Each phase of a 12 kV switch has a pair of copper blades that open a second gap behind the vacuum contacts. This part swings them from a crank on the earthed main shaft. The blades are live, so it must also insulate: 42 kV, and 75 kV impulse, in dry SF6.

Take the crank's pin as datum. It is 10 mm thick and crosses a fork 19.6 mm wide, whose root is 13 mm behind the pin's axis. The blades' own pin is 118 mm away. There a bronze sleeve, 13.95 mm across and 19.6 mm long, stands between the two blades, and the part turns on it.

The crank swings 60° and the blades 32°. The hardest moment is pulling the blades off their fixed contact. A spring presses them together with 290 N, and with friction of 0.5 that takes up to about 400 N in tension.

Temperatures run from −30 to +55 °C outside. Order quantity is 6,000 a year.

Insulation decides the material, not the load. I use glass-epoxy laminate, G10, routed from sheet: it insulates well, and it is strong enough to carry pins in plain holes.

The link is a straight bar with round ends, 22 mm wide and 19 mm thick, with its holes 118 mm apart. The thickness leaves at least 0.3 mm a side both in the fork and between the blades, so the link keeps to the middle without rubbing hard. That holds only if the sheet is ground to 19 mm, +0/−0.2, before routing: as sold it can be a millimetre too thick, and with more than 0.6 mm the link would not enter the fork. The 11 mm end radius stays 2 mm clear of the fork's root.

One hole is 10 mm for the crank's pin, the other 14 mm for the bronze sleeve. The larger one leaves the weakest section, 8 × 19 = 152 mm², where 400 N gives less than 3 MPa.

When the switch is open, the blades lie partly along the link and cover some of its length. About 45 mm of bare laminate still separates them from the crank. The impulse test has to confirm it.

The part in FreeCAD (millimetres):

```python
"""Isolator link."""

import FreeCAD as App
import Part
from FreeCAD import Vector

PIN_D = 10
JAW_W = 20
LINK_L = 118
LINK_T = 19
BLADE_SPACER = (14, JAW_W - 0.4)  # keeps the open blades apart and off the link


def make_link(length, width, t, hole=PIN_D):
    r = width / 2
    outline = Part.Wire([
        Part.LineSegment(Vector(0, -r, 0), Vector(length, -r, 0)).toShape(),
        Part.Arc(Vector(length, -r, 0), Vector(length + r, 0, 0), Vector(length, r, 0)).toShape(),
        Part.LineSegment(Vector(length, r, 0), Vector(0, r, 0)).toShape(),
        Part.Arc(Vector(0, r, 0), Vector(-r, 0, 0), Vector(0, -r, 0)).toShape(),
    ])
    link = Part.Face(outline).extrude(Vector(0, 0, t))
    for x in (0, length):
        link = link.cut(Part.makeCylinder(hole / 2, t, Vector(x, 0, 0)))
    return link


link = make_link(LINK_L, 22, LINK_T)
link = link.cut(Part.makeCylinder(BLADE_SPACER[0] / 2, LINK_T, Vector(LINK_L, 0, 0)))

result = link
Part.show(result)
```
